Under a height-adjustable work table there is a gap between the table's casting and the screw that lifts it. This part fills the gap and carries the load across.

Take the centre of the casting's boss as datum. The boss has a flat face, 62 mm across, that looks down, with two M6 threads 14 deep at 24 mm to each side. The screw's 20 mm spigot passes up through your part into the boss and is drawn tight from above by an M8 screw. Its shoulder, 35 mm across, comes to rest 88 mm below the boss's face. There is 100 mm free all round the axis.

The load is 2.2 kN downwards, from table, work and printing force. The part doesn't move against its neighbours. The place is indoors, with some oil and ink about. Forty are needed a year.

The part is a thick spacer in compression. The smallest contact is the ring under the screw's shoulder, 35 less the bore of 20.5, or 630 mm². The load of 2.2 kN makes 3.5 MPa there. The M8 screw presses on the same ring: an 8.8 one at its full 25 Nm adds about 17 kN, which brings it to some 30 MPa. 6061-T6 aluminium yields at about 275, so it is ample. At 40 a year I mill it from a block, 80 x 60 x 88, with corners of radius 6.

The bore is 20.5 for the 20 spigot, because the boss already centres the screw and a second fit would fight it. Two M6 x 100 screws go up from below and enter the boss by 12. At 24 from the axis their 10 mm heads clear the 35 mm shoulder by 1.5.

A 6.6 hole through 88 is more than 13 diameters deep. I open the upper 30 to 11, which leaves 58 for the small drill. The outside is painted; both ends are masked, since they set the length and carry the load.

CAD program (CadQuery, mm):

```python
"""Lift head. Bolted under the casting's boss, whose face lies at z = 0."""

import cadquery as cq

SIDES = (-1, 1)
CLEAR = {3: 3.4, 4: 4.5, 5: 5.5, 6: 6.6, 8: 9, 10: 11}
SINK = {3: 6.5, 4: 8.5, 5: 9.5, 6: 11, 8: 14.5}
LIFT_SPIGOT = (20, 30)
LIFT_HEAD = (80, 60, 88)
LIFT_HEAD_BOLT = 24
LIFT_HEAD_RELIEF = 30


wide, deep, high = LIFT_HEAD
housing = (
    cq.Workplane("XY")
    .box(wide, deep, high, centered=(True, True, False))
    .translate((0, 0, -high))
    .edges("|Z")
    .fillet(6)
    .faces(">Z")
    .workplane(origin=(0, 0, 0))
    .hole(LIFT_SPIGOT[0] + 0.5)
    .pushPoints([(a * LIFT_HEAD_BOLT, 0) for a in SIDES])
    .cboreHole(CLEAR[6], SINK[6], LIFT_HEAD_RELIEF)  # relieved, so that the drill needn't go so deep
)

result = housing
```
